Two lift-out water tanks in a cleaning dock have loose lids, and one tank is held at about 4 kPa below the room's pressure to draw in dirty water, so the joint between lid and rim must not leak air. The rim is 110.6 × 228.6 mm outside and 3 mm wide, with corners of 9.3 mm radius along one long side and 24.3 along the other; the second tank is its mirror image. A lip under the lid begins 3.2 mm inside the rim's outer edge, and the lid should settle from 3 to 2 mm above the rim under suction; with one seal for each tank, 60,000 a year are needed.

Suction does the clamping: 110.6 × 228.6 mm × 0.004 MPa is about 101 N on the lid. A soft flat ring can use that, so I cut it from 3 mm closed-cell foam sheet on a steel-rule die. Open cells would let air through the ring itself.

The ring follows the rim and is 3.1 mm wide. It covers the whole 3 mm edge and stops 0.1 mm short of the lid's lip, which locates it for gluing. Its area is about 1,980 mm², so suction presses it with 0.05 MPa. The foam grade has to give by a third at that pressure, and this needs testing.

The outline is the same at both ends, so turning it half round makes it fit the mirrored tank. One die serves both.

The part in CadQuery (millimetres):

```python
"""Tank gasket."""

import cadquery as cq

TANK_X = (84, 200)
TANK_Y = (22, 256)
TANK_R = (12, 27)
TANK_SET, TANK_WALL = 2.7, 3  # the tank lies so far inside its lid; its wall bears a vacuum of 5 kPa


def tank_plan(by=0):
    (x0, x1), (y0, y1), (inner, outer) = TANK_X, TANK_Y, TANK_R
    return (
        cq.Sketch()
        .rect(x1 - x0 - 2 * by, y1 - y0 - 2 * by)
        .vertices("<X")
        .fillet(inner - by)
        .reset()
        .vertices(">X")
        .fillet(outer - by)
        .reset()
    )


thickness = 3

opening = cq.Workplane("XY").placeSketch(tank_plan(TANK_SET + TANK_WALL + 0.1)).extrude(thickness)

result = cq.Workplane("XY").placeSketch(tank_plan(TANK_SET)).extrude(thickness).cut(opening)
```
